Wires pass through the hollow axis of a robot joint and twist as it turns. This part holds them where they leave the axis, at a fixed circuit board. Heights from the board's underside; the joint lies below.

- Board: 1.6 mm thick, 24 mm bore with a small round notch, 1 mm in radius, at one side.
- Below it a steel tube, 22 mm bore, turns with the joint and ends at −2.6 mm. The wires must not touch its edge, and the part must not rub on it.
- Wires: a bundle up to 8 mm, with plugs already fitted at both ends. It must be tied on the axis.
- The joint turns 360° each way. The wires run straight for 222 mm below the board, and the thickest bears 1,710° a metre.
- Free height above the board: 40 mm.
- Some grease, up to about 90 °C near the board.
- 1,800 a year, three in each arm.

The plugs are already on, so the part must open sideways. I mould it in NBR, which stands grease, with a 1 mm slit from end to end. Two lips, 27 mm across, snap round the board's edge, and a small key in the notch stops it from turning with the wires.

Below the board a 20 mm nose reaches to −6 mm. It enters the tube by 3.4 mm with 1 mm of play all round, so rubber stands between wires and steel edge. Its bore flares from 8 to about 18 mm, and the twisting bundle meets no sharp corner.

Tied at the board's underside, the wires would twist by 360 / 0.222 = 1,620° a metre, close to their limit. I raise the tie to 20.5 mm, which brings it down to 1,480. Up there the part is cut away to a half-round tongue, so the tie presses the wires into it. A small rim at the top keeps the tie on.

CAD program (build123d, mm):

```python
"""Large grommet."""

from dataclasses import dataclass
from typing import NamedTuple
from build123d import *

GROMMET_LIP, GROMMET_WALL, GROMMET_NOSE, GROMMET_SLIT, GROMMET_KEY, TONGUE = 1.5, 2, 6, 1, 2, 6
BOARD_T = 1.6


class Bolts(NamedTuple):
    """A circle of screws."""
    count: int
    m: float
    length: float
    circle: float
    start: float = 0

    @property
    def angles(self):
        return [self.start + 360 * k / self.count for k in range(self.count)]


class Ring(NamedTuple):
    """A bought ring: bearing, seal, stator, rotor, brake."""
    bore: float
    d: float
    width: float
    grams: float = 0


@dataclass(eq=False)
class Rear:
    """Shaft seats, brake, encoders and board outlines of a joint. The grommet uses only a few of them."""
    name: str
    front_bearing: Ring
    rear_bearing: Ring
    tube_bearing: Ring
    clip: Ring  # retaining ring behind the rear bearing, as it sits in its groove
    spring: tuple  # wave spring: thickness, free height, newtons as fitted
    shaft_seal: Ring
    tube_seal: Ring
    brake: Ring
    brake_torque: float
    shaft_bore: float
    brake_seat: float
    brake_flats: float
    scale_seat: float
    scale_d: float
    poles: tuple  # master track of the encoder rings: pole pairs, and the pole width that the read head asks
    tube_bore: float
    sleeve_d: float
    plate_d: float
    plate_t: float
    plate_screw_z: float
    plate_screws: Bolts
    wave_screws: Bolts
    brake_screws: Bolts
    pillar_r: float
    pillar: float
    lead_hole: float
    loom_d: float
    grommet: float  # height of the grommet's tongue over the board's underside
    board_d: float
    board_bore: float
    loom_notch: float  # where the board's edge is cut back for the loom
    window: float
    sockets: dict  # x, y and turn of each socket on the drive board


LARGE_REAR = Rear(
    "Large", front_bearing=Ring(50, 65, 7, 52), rear_bearing=Ring(40, 52, 7, 33), tube_bearing=Ring(25, 32, 4, 7), clip=Ring(38.5, 43, 0.8, 1.8),
    spring=(0.6, 2.5, 110), shaft_seal=Ring(50, 62, 5, 11), tube_seal=Ring(25, 32, 4, 3),
    brake=Ring(42, 94, 19, 720), brake_torque=8, shaft_bore=30, brake_seat=39, brake_flats=36, scale_seat=35, scale_d=56, poles=(64, 1.28), tube_bore=22,
    sleeve_d=124, plate_d=117, plate_t=9, plate_screw_z=3.5, plate_screws=Bolts(4, 4, 10, 124, 45), wave_screws=Bolts(4, 4, 12, 40, 45),
    brake_screws=Bolts(3, 4, 25, 85, 30), pillar_r=52.5, pillar=25, lead_hole=10, loom_d=8, grommet=24, board_d=132, board_bore=24, loom_notch=58, window=18,
    sockets={"J1": (38, 12, 0), "J2": (38, 26, 180), "J3": (25, -14, 0), "J4": (25, -30, 0), "J5": (0, 45.2, 0), "J6": (-44, -21, 115), "J7": (-4, -50, 90),
             "J8": (-46, 32, 30), "J9": (40, -16, 0), "J10": (40, -30, 0)})
UP = (Align.CENTER, Align.CENTER, Align.MIN)


def level(z):
    return Pos(0, 0, z)


def half_section(*corners):
    """Section of a round piece from corners (r, z). A third number chamfers the corner, or rounds it if negative."""
    with BuildSketch(Plane.XZ) as section:
        Polygon(*[c[:2] for c in corners], align=None)
        for r, z, size in (c for c in corners if len(c) == 3):
            corner = section.vertices().sort_by_distance((r, z, 0))[0]
            chamfer(corner, size) if size > 0 else fillet(corner, -size)
    return section.sketch


def grommet_opening(rear):
    """The grommet's bore, which flares toward the cable tube, and the slit by which the wires go in."""
    neck, flare, low = rear.loom_d / 2, rear.tube_bore / 2 - GROMMET_WALL - 0.2, -GROMMET_NOSE
    with BuildPart() as opening:
        revolve(half_section((0, low), (flare + 0.4, low), (flare, low + 0.8), (neck, rear.grommet - TONGUE), (neck, rear.grommet), (0, rear.grommet)), Axis.Z)
        with Locations(level(low)):
            Box(rear.board_bore / 2 + GROMMET_LIP + 1, GROMMET_SLIT, rear.grommet - low, align=(Align.MIN, Align.CENTER, Align.MIN))
    return opening.part


def grommet_body(rear):
    nose, seat, neck = rear.tube_bore / 2 - 1, rear.board_bore / 2 + 0.1, rear.loom_d / 2 + GROMMET_WALL
    lip, top = rear.board_bore / 2 + GROMMET_LIP, rear.grommet
    with BuildPart() as body:
        revolve(half_section((0, -GROMMET_NOSE), (nose, -GROMMET_NOSE), (nose, -GROMMET_LIP), (lip, -GROMMET_LIP, 1), (lip, 0), (seat, 0), (seat, BOARD_T),
                             (lip, BOARD_T), (lip, BOARD_T + GROMMET_LIP), (nose, BOARD_T + GROMMET_LIP), (neck, top - TONGUE), (neck, top - 1.5),
                             (neck + 1, top - 1.5), (neck + 1, top), (0, top)), Axis.Z)
        with Locations((-rear.board_bore / 2, 0)):
            Cylinder(GROMMET_KEY / 2, BOARD_T, align=UP)
        with Locations(level(top - TONGUE)):
            Box(lip, 2 * lip, TONGUE, align=(Align.MIN, Align.CENTER, Align.MIN), mode=Mode.SUBTRACT)
    return body.part


rear = LARGE_REAR

with BuildPart() as piece:
    add(grommet_body(rear))
    add(grommet_opening(rear), mode=Mode.SUBTRACT)

result = piece.part
```
